Rear end of a servo motor: it holds bearing, resolver and connectors. z = 0 is the joint, plus forward.

- Body: 114.3 square, corners recessed to 76.2 flats; bore 99.8, O-ring 97 × 1.5; M5 bolts at (±31.8, ±50.7), 7 kN each, heads seating near z −5; dowel 5 at (50.7, 31.8).
- Bearing sleeve 52.1 × 17, from z −1.3; spring seat −18.3.
- Resolver 36.8, rim on z −31; three M3 clamps, radius 24.5, from 30°.
- Sockets: M3 at radius 25, 90°, 232°, 308°, each with a 2 mm peg 5.5 beside it (anticlockwise at 90°, else clockwise); earth M4 at (24.5, −6.5).
- Receptacles on the −x flat, z −37: y 19.05 (shell 28.4, screws 29.4 square) and y −21 (20.4, 23), 4-40.
- Plugs 7.5 × 19 and 4 × 9 pass at 31° and 280°.
- Winding, in front: live end turns, rounded, back to z 5.3 near radius 41 and out to radius 48 near z 11; coil links and crossing leads behind them, to about z −6.
- Cover: M4, radius 53, at 45°; O-ring 95 × 1.5.

Bearing load 62 N; 124 °C; splashed. Depth under 70. 1,200 yearly.

So many rooms in one piece suit a casting. I gravity-cast it in A356, have it hardened to T6, and turn the spigot, sleeve seat and resolver seat in one chucking, so that bearing and resolver share the motor's axis.

A 6 mm wall carries a central hub about 60 mm across. In front of the wall is room for the coil links, behind it 45 mm for resolver and leads. Both rooms have draft. Two curved windows, 10.5 mm wide, let the plugs through.

The 52 mm sleeve seat leaves 4 mm of hub around it. Behind it the hole narrows to 36.84 mm, which locates the resolver and leaves a floor for the spring.

The bolt heads sink 57 mm from the rear onto 5 mm of metal. With 7 kN each, a 10 mm washer presses with about 130 MPa. As cast, A356 yields near 100 MPa; T6 lifts that to about 180 cold, which leaves a little in hand at 124 °C. The 10.2 mm counterbores leave only 1.2 mm toward the corner recesses, a thin place if struck.

The cover's O-ring lies in a groove, so the cover seats on metal. Its screws are outside the ring, in blind holes.

The part in build123d (millimetres):

```python
"""Rear housing."""

from math import cos, radians, sin, tan
from build123d import *

FLANGE_T = 12.7
LEAD = 0.5  # lead-in of bores, seats and spigots
DRAFT = 3  # front room and windows; the rear room has half
CAST_R = 2  # default of section(); both cast rooms take 1.5
BODY = 114.3
FLAT = 76.2
RECESS_R = 9.5
EDGE_R = 0.5
HOUSING_L = 268
REAR_L = 62
SEAM_X = -FLANGE_T - HOUSING_L
STATOR_BORE = 99.8
SPIGOT_L, SPIGOT_PLAY = 6, 0.06
GLAND_W = 2
GLAND_DEEP = 1.15
GLAND_AT = 2
COVER_ORING = 95
PASSAGE_D, PASSAGE_A, PASSAGE_B = 5.5, 31.8, 50.7  # so far out that the bolts clear the centring pilot on the motor's front flange
TIE_HOLES = [(i * PASSAGE_A, j * PASSAGE_B) for i in (1, -1) for j in (1, -1)]
SPARE_HOLES = [(y, x) for x, y in TIE_HOLES]
TIE_L = 284
TIE_GRIP = 10
TIE_CBORE = 10.2
WASHER_T = 1
TIE_HEAD_X = -FLANGE_T + TIE_GRIP - TIE_L
TIE_SEAT_Z = TIE_HEAD_X + WASHER_T - SEAM_X
DOWEL_AT = SPARE_HOLES[0]
DOWEL_D = 5
DOWEL_IN = 6
DOWEL_FIT = 0.02
REAR_BEARING = (20, 47, 14, 28.6)  # 6204
REAR_BEARING_X = -283
SPRING_X = REAR_BEARING_X - REAR_BEARING[2]
REAR_SLEEVE_D = 52
REAR_SLEEVE_L = 17
SPRING_ROOM = 2
SPRING_FLOOR_X = SPRING_X - SPRING_ROOM
CAVITY_D, WALL_Z, WALL_T = 92, -11, 6
BEVEL_D, BEVEL_L = 96.6, 3  # inside the spigot, to keep it 2 mm from the live end turns
REAR_HUB_D, REAR_HUB_Z = 60, -31
SLEEVE_Z = SPRING_FLOOR_X + REAR_SLEEVE_L - SEAM_X
WINDOW_R, WINDOW_W, WINDOW_ARC, WINDOWS = 37.9, 10.5, 26, (31, 280)  # the stator's plugs pass through them
EARTH_AT = (24.5, -6.5)
COVER_R = 53
COVER_HOLES = [(COVER_R * cos(radians(a)), COVER_R * sin(radians(a))) for a in (45, 135, 225, 315)]
M4_TAP, M4_DRILL, M3_TAP, M3_DRILL = 8.5, 10, 7.5, 8.5
RESOLVER_D = 36.8
RESOLVER_SEAT = RESOLVER_D + 0.04
CLAMPS = 3
CLAMP_FIRST = 30
CLAMP_R = 24.5
MOTOR_LINK, RESOLVER_LINK, SWITCH_LINK = (90, 1, 8.5, 18, 18, 7), (308, -1, 8, 11, 14, 6), (232, -1, 5, 8, 14, 6)
LINKS = (MOTOR_LINK, RESOLVER_LINK, SWITCH_LINK)
SOCKET_R = 25
PEG_AT = 5.5
PEG_HOLE = 2.1
PEG_DRILL = 3
PLUG_Z = -37  # from the seam
POWER_Y, SIGNAL_Y = 19.05, -21
POWER_HOLES = 29.4
POWER_PORT = 29
SIGNAL_HOLES = 23
SIGNAL_PORT = 21
PORT_X = -32  # floor of both ports
NO4_D = 2.845
NO4_TAP, NO4_DRILL = 6.8, 8
BELOW = (Align.CENTER, Align.CENTER, Align.MAX)
ABOVE = (Align.CENTER, Align.CENTER, Align.MIN)
CONNECTOR_FACE = Plane(origin=(-BODY / 2, 0, PLUG_Z), x_dir=(0, 0, 1), z_dir=(-1, 0, 0))


def polar(r, angle, z=0):
    return Vector(r * cos(radians(angle)), r * sin(radians(angle)), z)


def square(pitch, y=0):
    return [(i * pitch / 2, y + j * pitch / 2) for i, j in ((1, 1), (-1, 1), (-1, -1), (1, -1))]


def section(*points, rounded=(), radius=CAST_R):
    """The half section (r, z) of a round piece; the corners numbered in rounded get a radius."""
    with BuildSketch(Plane.XZ) as half:
        with BuildLine():
            Polyline(*points, close=True)
        make_face()
        if rounded:
            fillet([half.vertices().sort_by_distance((*points[k], 0))[0] for k in rounded], radius)
    return half.sketch


def outline():
    """The square frame with a recess at each corner, through which the mounting bolts are reached."""
    with BuildSketch() as frame:
        Rectangle(BODY, FLAT)
        Rectangle(FLAT, BODY)
        fillet(frame.vertices().group_by(SortBy.DISTANCE)[0], RECESS_R)
        fillet(frame.vertices().group_by(SortBy.DISTANCE)[-1], EDGE_R)
    return frame.sketch


def spigot(bore, way):
    """The outside (r, z) of a spigot with its O-ring gland, from its root at z = 0 to its tip."""
    r, root = (bore - SPIGOT_PLAY) / 2, bore / 2 - GLAND_DEEP
    steps = [(r, 0), (r, GLAND_AT), (root, GLAND_AT), (root, GLAND_AT + GLAND_W), (r, GLAND_AT + GLAND_W), (r, SPIGOT_L - LEAD), (r - LEAD, SPIGOT_L)]
    return [(a, way * z) for a, z in steps]


def blind_hole(d, deep, tap_drill=None, drilled=None):
    """A hole from z = 0 down that ends in the drill's point; a tapped one is drilled deeper than its thread."""
    r, end = (tap_drill or d) / 2, drilled or deep
    core = [(r, -deep), (r, -end)] if tap_drill else []
    with BuildPart() as hole:
        revolve(section((0, 0), (d / 2, 0), (d / 2, -deep), *core, (0, -end - r / tan(radians(59)))), Axis.Z)
    return hole.part


def dowel_hole():
    return blind_hole(DOWEL_D - DOWEL_FIT, DOWEL_IN + 0.5, DOWEL_D - 0.2, DOWEL_IN + 1.5)


def window(middle, width):
    with BuildSketch() as slot:
        with BuildLine():
            arc = CenterArc((0, 0), WINDOW_R, middle - WINDOW_ARC / 2, WINDOW_ARC)
        SlotArc(arc, width)
    return slot.sketch


def rear_front_room():
    """The cast room for the coil links, with the two lead windows through the bearing wall."""
    mouth, slope = SPIGOT_L + 3, tan(radians(DRAFT))
    lean = (mouth - WALL_Z) * slope
    with BuildPart() as room:
        revolve(section((REAR_HUB_D / 2, mouth), (CAVITY_D / 2, mouth), (CAVITY_D / 2 - lean, WALL_Z), (REAR_HUB_D / 2 + lean, WALL_Z), rounded=(2, 3), radius=1.5), Axis.Z)
        for middle in WINDOWS:
            extrude(Pos(0, 0, WALL_Z) * window(middle, WINDOW_W), WALL_T, dir=(0, 0, -1), taper=DRAFT)
    return room.part


def rear_back_room():
    """The cast room for resolver and leads."""
    mouth, floor, slope = -REAR_L - 3, WALL_Z - WALL_T, tan(radians(DRAFT / 2))
    lean = (floor - mouth) * slope
    with BuildPart() as room:
        revolve(section((REAR_HUB_D / 2 - lean / 2, mouth), (CAVITY_D / 2, mouth), (CAVITY_D / 2 - lean, floor), (REAR_HUB_D / 2 + lean / 2, floor), rounded=(2, 3), radius=1.5), Axis.Z)
    return room.part


def hub_screws():
    """Of the resolver's clamps and of the sockets."""
    return [*[polar(CLAMP_R, CLAMP_FIRST + k * 360 / CLAMPS) for k in range(CLAMPS)], *[polar(SOCKET_R, angle) for angle, *_ in LINKS]]


def hub_pegs():
    return [polar(SOCKET_R, angle) + polar(way * PEG_AT, angle + 90) for angle, way, *_ in LINKS]


floor = SPRING_FLOOR_X - SEAM_X
with BuildPart() as rear:
    extrude(outline(), -REAR_L)
    revolve(section((0, 0), *spigot(STATOR_BORE, 1), (0, SPIGOT_L)), Axis.Z)
    add(rear_front_room(), mode=Mode.SUBTRACT)
    add(rear_back_room(), mode=Mode.SUBTRACT)
    with Locations((0, 0, SPIGOT_L)):
        Cone(BEVEL_D / 2 - BEVEL_L, BEVEL_D / 2, BEVEL_L, align=BELOW, mode=Mode.SUBTRACT)
    # faces of the hub, sleeve seat and resolver seat
    with Locations((0, 0, SLEEVE_Z)):
        Cylinder(WINDOW_R, SPIGOT_L - SLEEVE_Z, align=ABOVE, mode=Mode.SUBTRACT)
    with Locations((0, 0, REAR_HUB_Z)):
        Cylinder(WINDOW_R, REAR_L, align=BELOW, mode=Mode.SUBTRACT)
    revolve(section((0, SLEEVE_Z), (REAR_SLEEVE_D / 2 + LEAD, SLEEVE_Z), (REAR_SLEEVE_D / 2, SLEEVE_Z - LEAD), (REAR_SLEEVE_D / 2, floor), (RESOLVER_SEAT / 2, floor),
                    (RESOLVER_SEAT / 2, REAR_HUB_Z + LEAD), (RESOLVER_SEAT / 2 + LEAD, REAR_HUB_Z), (0, REAR_HUB_Z)), Axis.Z, mode=Mode.SUBTRACT)
    with Locations(Plane.XY.offset(-REAR_L) * Rot(180, 0, 0)), Locations(*TIE_HOLES):
        CounterBoreHole(PASSAGE_D / 2, TIE_CBORE / 2, REAR_L + TIE_SEAT_Z, REAR_L)
    with Locations(*[(x, y, -REAR_L) for x, y in COVER_HOLES], (*EARTH_AT, REAR_HUB_Z)):
        add(blind_hole(4, M4_TAP, 3.3, M4_DRILL), rotation=(180, 0, 0), mode=Mode.SUBTRACT)
    with Locations((0, 0, REAR_HUB_Z)):
        with Locations(*hub_screws()):
            add(blind_hole(3, M3_TAP, 2.5, M3_DRILL), rotation=(180, 0, 0), mode=Mode.SUBTRACT)
        with Locations(*hub_pegs()):
            add(blind_hole(PEG_HOLE, PEG_DRILL), rotation=(180, 0, 0), mode=Mode.SUBTRACT)
    # the cover's O-ring lies in a groove, so that the cover seats on metal
    with BuildSketch(Plane.XY.offset(-REAR_L)):
        Circle(COVER_ORING / 2 + GLAND_W)
        Circle(COVER_ORING / 2, mode=Mode.SUBTRACT)
    extrude(amount=GLAND_DEEP, mode=Mode.SUBTRACT)
    with Locations(DOWEL_AT):
        add(dowel_hole(), mode=Mode.SUBTRACT)
    # ports and screws of the receptacles
    for y, port, pitch in ((POWER_Y, POWER_PORT, POWER_HOLES), (SIGNAL_Y, SIGNAL_PORT, SIGNAL_HOLES)):
        with Locations(CONNECTOR_FACE):
            with Locations((0, y)):
                Cylinder(port / 2, BODY / 2 + PORT_X, align=BELOW, mode=Mode.SUBTRACT)
            with Locations(*square(pitch, y)):
                add(blind_hole(NO4_D, NO4_TAP, 2.25, NO4_DRILL), mode=Mode.SUBTRACT)

result = rear.part
```
